One clamp presses the bared screens of two network cables on a steel deck, to earth them. It is tightened by hand.

- Datum: the axis of an M3 thread in the deck, at the deck's top.
- Screw: a shoulder 5 across presses on the clamp. Above it, from 3.6 higher, is a knob 8 across.
- Cables: 6 to 7.5 mm, running front to back, centred about 8.4 on each side of the axis. They are pushed in from the rear with the screw only backed off.
- Deck: 1.5 thick, with 2.5 holes at 13.2 on each side of the axis, free to use against turning.
- The next clamp's axis is 33.6 away.
- Force: up to 140 N from the screw, 70 N on each cable. The clamp must spring back for the next cable.
- Dry cabinets; 240,000 a year.

With 70 N on a cable, 5.9 beyond the screw's shoulder, the weakest section, 4.8 × 0.8 beside the screw's hole, sees 70 × 5.9 / 0.51 = 810 MPa. Mild sheet would stay bent. So the clamp is C45 steel, stamped and bent soft in a progressive die, then hardened to 46 HRC. It is tumbled, nickel plated, and baked so that plating does not leave it brittle.

A flat web takes the screw through a 3.2 hole. From it two wings rise at 70 degrees, which clears the knob, and arch over the cables with an inner radius of 3.4, close to the cables' own.

The crown's underside is 5.2 above the deck when empty, so even a 6 mm cable is gripped before the clamp lands. Lifted 3, it gives 8.2, enough for 7.5.

Each wing ends in a tab 1.5 wide and 4.5 long. At full lift the tab still fills the deck's thickness and keeps the clamp straight.

CAD program (CadQuery, mm):

```python
"""Shield clamp."""

from math import radians, tan
import cadquery as cq

CLAMP_T = 0.8
CLAMP_W = 8
CLAMP_H = 6
CLAMP_HOLE = 3.2
WEB_X, WEB_R, WING_X, WING_R, WING_ANGLE = 3.7, 1.2, 13, 3.4, 70
TAB_W, TAB_L = 1.5, 4.5  # tabs that keep the clamp from turning


def mirrored(half):
    """An outline from its right half."""
    return half + [(-x, *rest) for x, *rest in reversed(half)]


SLOPE_X = WEB_X + (CLAMP_H - CLAMP_T) / tan(radians(WING_ANGLE))
MITRE = CLAMP_T / 2 * tan(radians(WING_ANGLE / 2))

# the two sides of the sheet, with sharp corners
TOP = mirrored([(WING_X + CLAMP_T / 2, -TAB_L), (WING_X + CLAMP_T / 2, CLAMP_H),
                (SLOPE_X - MITRE, CLAMP_H), (WEB_X - MITRE, CLAMP_T)])
BOTTOM = mirrored([(WING_X - CLAMP_T / 2, -TAB_L), (WING_X - CLAMP_T / 2, CLAMP_H - CLAMP_T),
                   (SLOPE_X + MITRE, CLAMP_H - CLAMP_T), (WEB_X + MITRE, 0)])

clamp = cq.Workplane("XZ").polyline(TOP + BOTTOM[::-1]).close().extrude(CLAMP_W / 2, both=True)

# bends, by the height of their corners: the inner radii first, so that the sheet never gets cut through
for z, r in [(CLAMP_H - CLAMP_T, WING_R), (CLAMP_T, WEB_R),
             (CLAMP_H, WING_R + CLAMP_T), (0, WEB_R + CLAMP_T)]:
    clamp = clamp.edges("|Y").filter(lambda e: abs(e.Center().z - z) < 1e-3).fillet(r)

tab_sides = (
    cq.Workplane("XY")
    .rarray(1, CLAMP_W / 2 + TAB_W / 2, 1, 2)
    .rect(3 * WING_X, (CLAMP_W - TAB_W) / 2)
    .extrude(-TAB_L)
)
hole = cq.Workplane("XY").circle(CLAMP_HOLE / 2).extrude(CLAMP_H)

result = clamp.cut(tab_sides).cut(hole)
```
